A robot's wrist body swings in a fork. On one side it needs a hollow journal, through which a fast shaft brings the drive for the tool. Distances are along the swing axis, from the wrist centre outward.

- Support bearing, 60 × 78 × 10 mm: 62 to 72. It must slide on. A lip seal for a 60 mm shaft: 54 to 62.
- Wrist body: side face at 52, with a recess of 88 mm down to 46. In its floor are a 68 mm H7 bore and eight M3 threads on a 78 mm circle. The bore's mouth is widened to 71.2 mm, 2.7 mm deep, for an O-ring of 68 × 2 mm.
- Shaft: two bearings 15 × 28 × 7 mm, 13 mm apart, with a 0.5 mm shim, clamped by a 2 mm plate. At the outer end a seal 15 × 26 × 7 mm. About 4,700 rpm.
- A gear with its shim reaches out to 31, and a pulley starts at 75.5.
- Radial load about 1 kN.
- Grease inside. 300 a year.

Everything here is round and must share one axis, so it is a turned part. I choose 42CrMo4 for the journal and the small threads, and blacken it.

The shaft's gear meshes inside the wrist body, so bearing bore and spigot matter most to each other. Both are cut in one chucking. The journal follows, held on the finished spigot.

From outside in: a 60 mm journal 20 mm long for bearing and seal, made 0.03 mm under size so that the bearing slides on. A retaining compound then keeps its ring from creeping. Then a flange of 87 × 6 mm that fills the recess flush, a 68 mm spigot 6 mm long for O-ring and bore, and a 46 mm nose of 5 mm. That makes 37 mm, and with the clamping plate it stops 2 mm short of the gear.

Inside, a 28 mm bore 27.5 mm deep takes both bearings, their gap and the shim. A 2.5 mm shoulder parts it from the seal's seat. Eight M3 screws are sunk 3.2 mm in the flange, clear of the fork. Four M3 threads in the nose hold the plate.

The part in build123d (millimetres):

```python
"""Trunnion. The wrist body's hollow journal, in which the cross shaft runs. z = 0 is its outer face, 72 mm from the wrist centre, and z grows inward."""

import math
from typing import NamedTuple
from build123d import *

LEAD_IN = 0.5
PLAY = 0.03
DRILL_POINT = 140
PITCH = {3: 0.5, 4: 0.7, 5: 0.8, 6: 1, 8: 1.25, 10: 1.5, 12: 1.75, 16: 2}
CLEARANCE = {3: 3.4, 4: 4.5, 5: 5.5, 6: 6.6, 8: 9, 10: 11, 12: 13.5, 16: 17.5}


def evenly(count, start=0):
    return tuple(start + 360 * k / count for k in range(count))


GUARD_SEAL = (60, 80, 8)
FORK_GAP = 54
BARREL_SIDE = 52
SUPPORT_BEARING, SHAFT_BEARING, SHAFT_SEAL = (60, 78, 10), (15, 28, 7), (15, 26, 7)
BEARING_SHIM = (20, 27.9, 0.5)
TRUNNION_FLANGE = (87, 6)
TRUNNION_CIRCLE = 78
TRUNNION_SPIGOT = (68, 6)
TRUNNION_NOSE = (46, 5)
RETAINER = (44, 23, 2)
RETAINER_CIRCLE = 37
SHAFT_COLLAR = (18, 13)


def up(z, x=0, y=0):
    return Plane((x, y, z), (1, 0, 0), (0, 0, 1))


def down(z, x=0, y=0):
    return Plane((x, y, z), (1, 0, 0), (0, 0, -1))


def near(y, x=0, z=0):
    return Plane((x, y, z), (1, 0, 0), (0, -1, 0))


def polar(r, angle, x=0, y=0):
    return x + r * math.cos(math.radians(angle)), y + r * math.sin(math.radians(angle))


def on_circle(d, angles):
    return [polar(d / 2, a) for a in angles]


def bends(corners):
    """For each corner of an anticlockwise outline: the corner, the way in, the way out, the turn and the radius."""
    points = [Vector(x, y) for x, y, _ in corners]
    for k, p in enumerate(points):
        a, b = (p - points[k - 1]).normalized(), (points[(k + 1) % len(points)] - p).normalized()
        yield p, a, b, math.atan2(a.cross(b).Z, a.dot(b)), corners[k][2]


def arcs(corners):
    """For each corner: where its arc starts, its middle, its end, its centre and its turn."""
    for p, a, b, turn, r in bends(corners):
        run = r * math.tan(abs(turn) / 2)
        centre = p - a * run + Vector(-a.Y, a.X) * math.copysign(r, turn)
        yield p - a * run, centre + (p - centre).normalized() * r if r else p, p + b * run, centre, turn if r else 0


def outline(corners):
    edges, parts = [], list(arcs(corners))
    for (start, middle, end, _, turn), following in zip(parts, parts[1:] + parts[:1]):
        if turn:
            edges.append(Edge.make_three_point_arc(start, middle, end))
        if (following[0] - end).length > 1e-4:
            edges.append(Edge.make_line(end, following[0]))
    return Wire(edges)


def sharp(points):
    """Corners of a polygon, anticlockwise; a third number rounds that corner."""
    corners = [(p[0], p[1], p[2] if len(p) > 2 else 0) for p in points]
    area = sum(a[0] * b[1] - a[1] * b[0] for a, b in zip(corners, corners[1:] + corners[:1]))
    return corners if area > 0 else corners[::-1]


def spun(plane, points):
    """A profile (radius, height, corner radius) revolved about the plane's normal."""
    with BuildPart() as part:
        revolve(Plane.XZ * Face(outline(sharp(points))), Axis.Z)
    return plane * part.part


def shifted(plane, x, y):
    return Plane(plane.from_local_coords((x, y, 0)), plane.x_dir, plane.z_dir)


class Holes(NamedTuple):
    """Drilled, tapped or reamed holes from the plane down; a spot face or counterbore (diameter, height) ends on the plane."""
    name: str
    plane: Plane
    points: list
    d: float
    depth: float
    kind: str = "drill"
    through: bool = False
    spot: tuple = ()
    fine: float = 0  # pitch of a fine thread
    port: float = 0  # depth to which the tap drill goes on
    point: float = DRILL_POINT

    @property
    def pitch(self):
        return self.fine or PITCH[self.d]

    @property
    def drill(self):
        return round(self.d - self.pitch, 2) if self.kind == "tap" else self.d - 0.2 * (self.kind == "ream")

    @property
    def drilled(self):
        return self.port or self.depth + (0.5 if self.through else 3 * self.pitch if self.kind == "tap" else 1.5 * (self.kind == "ream"))

    def solids(self):
        r, core = self.d / 2, self.drill / 2
        tip = core / math.tan(math.radians(self.point / 2))
        if self.through:
            side = [(r, -self.drilled), (0, -self.drilled)]
        else:
            side = [(r, -self.depth)] + [(core, -self.depth)] * (core < r) + [(core, -self.drilled)] * (self.drilled > self.depth) + [(0, -self.drilled - tip)]
        top = [(0, self.spot[1]), (self.spot[0] / 2, self.spot[1]), (self.spot[0] / 2, 0)] if self.spot else [(0, 0)]
        hole = spun(Plane.XY, top + [(r, 0)] + side)
        return [shifted(self.plane, *p) * hole for p in self.points]

    def places(self, height=0):
        return [shifted(self.plane, *p).offset(height).location for p in self.points]


def machine(features):
    """Cuts the features from the part that is being built."""
    for feature in features:
        add(feature.solids(), mode=Mode.SUBTRACT)


def stepped(start, steps, edge=LEAD_IN, solid=False, bore=False):
    """Profile (radius, height) of a turned outside or bore from its steps (diameter, length), with every edge chamfered."""
    way, points, z = -1 if bore else 1, [], start
    for k, (d, length) in enumerate(steps):
        for beside, end, into in ((k - 1, z, 1), (k + 1, z + length, -1)):
            rise = way * (d - steps[beside][0]) / 2 if 0 <= beside < len(steps) else math.inf
            size = min(edge, rise / 2)
            points += [(d / 2 - way * size, end), (d / 2, end + into * size)][::into] if size > 0.2 else [(d / 2, end)]
        z += length
    return [(0, start), *points, (0, z)] if solid else points


def lathed(outside, inside=()):
    """The solid between an outside and an inside profile."""
    return spun(Plane.XY, list(outside) + (list(inside)[::-1] or [(0, outside[-1][1]), (0, outside[0][1])]))


TRUNNION_SEAT = near(TRUNNION_FLANGE[1] - BARREL_SIDE)
TRUNNION_SEAT_HOLES = Holes("trunnion screws", TRUNNION_SEAT, on_circle(TRUNNION_CIRCLE, evenly(8, 22.5)), 3, 9, "tap")
TRUNNION_Y = -FORK_GAP - GUARD_SEAL[2] - SUPPORT_BEARING[2]  # its outer face
JOURNAL = -BARREL_SIDE - TRUNNION_Y
TRUNNION_LENGTH = JOURNAL + TRUNNION_FLANGE[1] + TRUNNION_SPIGOT[1] + TRUNNION_NOSE[1]
SHAFT_SEAT = 2 * SHAFT_BEARING[2] + SHAFT_COLLAR[1] + BEARING_SHIM[2]
TRUNNION_OUTSIDE = stepped(0, [(SUPPORT_BEARING[0] - PLAY, JOURNAL), TRUNNION_FLANGE, (TRUNNION_SPIGOT[0] - PLAY, TRUNNION_SPIGOT[1]), TRUNNION_NOSE])
TRUNNION_INSIDE = stepped(0, [SHAFT_SEAL[1:], (RETAINER[1], TRUNNION_LENGTH - SHAFT_SEAT - SHAFT_SEAL[2]), (SHAFT_BEARING[1], SHAFT_SEAT)], bore=True)
TRUNNION_HOLES = Holes("screw holes", down(JOURNAL + 3.2), TRUNNION_SEAT_HOLES.points, CLEARANCE[3], TRUNNION_FLANGE[1] - 3.2, through=True, spot=(6.5, 3.2))
RETAINER_HOLES = Holes("retainer screws", up(TRUNNION_LENGTH), on_circle(RETAINER_CIRCLE, evenly(4, 45)), 3, 7, "tap")

with BuildPart() as trunnion:
    add(lathed(TRUNNION_OUTSIDE, TRUNNION_INSIDE))
    machine([TRUNNION_HOLES, RETAINER_HOLES])

result = trunnion.part
```
